Each hook of the hoist needs a safety latch that springs shut behind the bar or sling. There are two hooks, so 40,000 a year.

Work from the axis of the latch's rivet, 3 mm in diameter, which passes through a 3 mm thick lug on the hook. "Up" is along the shank toward the bowl, "out" is toward the hook's tip. The inside edge of the tip, on which the latch is to rest, is 14.3 mm out and 32.5 mm up. The tip is 7 to 10 mm thick there.

A double spring of 0.9 mm wire sits on the rivet, one coil on each side of the lug. It is 13.4 mm wide over the coils and 7.9 mm across, and its two legs, 14 mm long, push the latch outward. The latch must swing inward by about 60° to let a 20 mm bar in. It carries no lifting load, but it gets knocked about outdoors.

The latch is a channel bent from 1.21 mm DC01 sheet. Its back closes the mouth and its sides give stiffness against knocks. The channel is 16 mm wide, which leaves 13.6 mm inside, just enough for the 13.4 mm spring. It also covers the tip well on both sides.

The back lies 8.5 mm out from the rivet and runs 34.4 mm up, so its end meets the inside edge of the tip 35.4 mm from the pivot. The spring's legs press on the inside of the back.

The sides are 5.5 mm high along most of the length and rise to ears round the rivet. The ears have 3.2 mm holes, so the latch swings freely, and at least 2.2 mm of metal around them. The holes are far from the bends and keep their shape.

At 40,000 a year a progressive die pierces, trims and bends it in one pass. It is then tumbled to take off burrs, barrel-plated with 12 µm of zinc and passivated. Blackening alone hardly keeps off rust outdoors unless it is kept oiled, while zinc also guards the steel where knocks scratch it. The plating narrows the channel inside by only 0.02 mm, so the spring still has about 0.2 mm of play.

The rivet's designer is asked for 12 µm of zinc too; the plated holes then clear it by 0.15 mm. The spring stays blackened, as plating could make its hard wire brittle, so the pivot must still be oiled in use.

CAD program (OpenSCAD, mm):

```openscad
/*
Latch, drawn upright; when shut it leans about 10 degrees further out.

x runs up from the rivet's axis. z runs inward from the outside of the back, so the rivet's axis is at z = 8.5.
Sizes are before plating, which adds 0.012 mm of zinc to each face.
*/

$fn = 96;

EASY = 0.2;
LATCH_RIVET = 3;
LATCH_T = 1.21;
LATCH_W = 16;
LATCH_L = 34.4;
LATCH_BACK = 8.5;
LATCH_SIDE = 5.5;
LATCH_EAR = 3.8;
LATCH_BEND = 1;

function unit(v) = v / norm(v);

// The arc of radius r that rounds corner p between its neighbours a and b.
function arc(a, p, b, r) =
    let (
        u = unit(a - p),
        v = unit(b - p),
        half = acos(u * v) / 2,
        c = p + unit(u + v) * r / sin(half),
        from = p + u * r / tan(half) - c,
        to = p + v * r / tan(half) - c,
        start = atan2(from.y, from.x),
        sweep = (atan2(to.y, to.x) - start + 540) % 360 - 180,
        steps = ceil(abs(sweep) * $fn / 360)
    )
    [for (i = [0:steps]) c + r * [cos(start + sweep * i / steps), sin(start + sweep * i / steps)]];

// A polygon whose corners are [x, y, radius].
module rounded_polygon(corners) {
    n = len(corners);
    xy = [for (c = corners) [c[0], c[1]]];
    polygon([
        for (i = [0:n - 1])
            let (r = corners[i][2])
            each r > 0 ? arc(xy[(i + n - 1) % n], xy[i], xy[(i + 1) % n], r) : [xy[i]]
    ]);
}

// A trough's section: width across, from z = bottom up, with its lower corners rounded.
module trough(width, height, bottom, r) {
    rounded_polygon([
        [-width / 2, bottom, r],
        [width / 2, bottom, r],
        [width / 2, bottom + height, 0],
        [-width / 2, bottom + height, 0]
    ]);
}

// A U of sheet that stands on z = 0 and runs along x.
module channel(width, height, t, r) {
    rotate([90, 0, 90])
        linear_extrude(4 * LATCH_L, center = true)
            difference() {
                trough(width, height, 0, r + t);
                trough(width - 2 * t, height, t, r);
            }
}

// corners (x, z, radius)
LATCH_SIDE_VIEW = [
    [-LATCH_EAR, 0, 0],
    [LATCH_L, 0, 0],
    [LATCH_L, LATCH_SIDE, 2.5],
    [LATCH_EAR + 2, LATCH_SIDE, 3],
    [LATCH_EAR - 0.8, LATCH_BACK + LATCH_EAR, 3.5],
    [-LATCH_EAR, LATCH_BACK + LATCH_EAR, 3.5]
];

module side() {
    rotate([90, 0, 0])
        linear_extrude(2 * LATCH_W, center = true)
            rounded_polygon(LATCH_SIDE_VIEW);
}

module rivet_hole() {
    translate([0, 0, LATCH_BACK])
        rotate([90, 0, 0])
            cylinder(h = 2 * LATCH_W, d = LATCH_RIVET + EASY, center = true);
}

difference() {
    intersection() {
        channel(LATCH_W, 2 * LATCH_BACK, LATCH_T, LATCH_BEND);
        side();
    }
    rivet_hole();
}
```
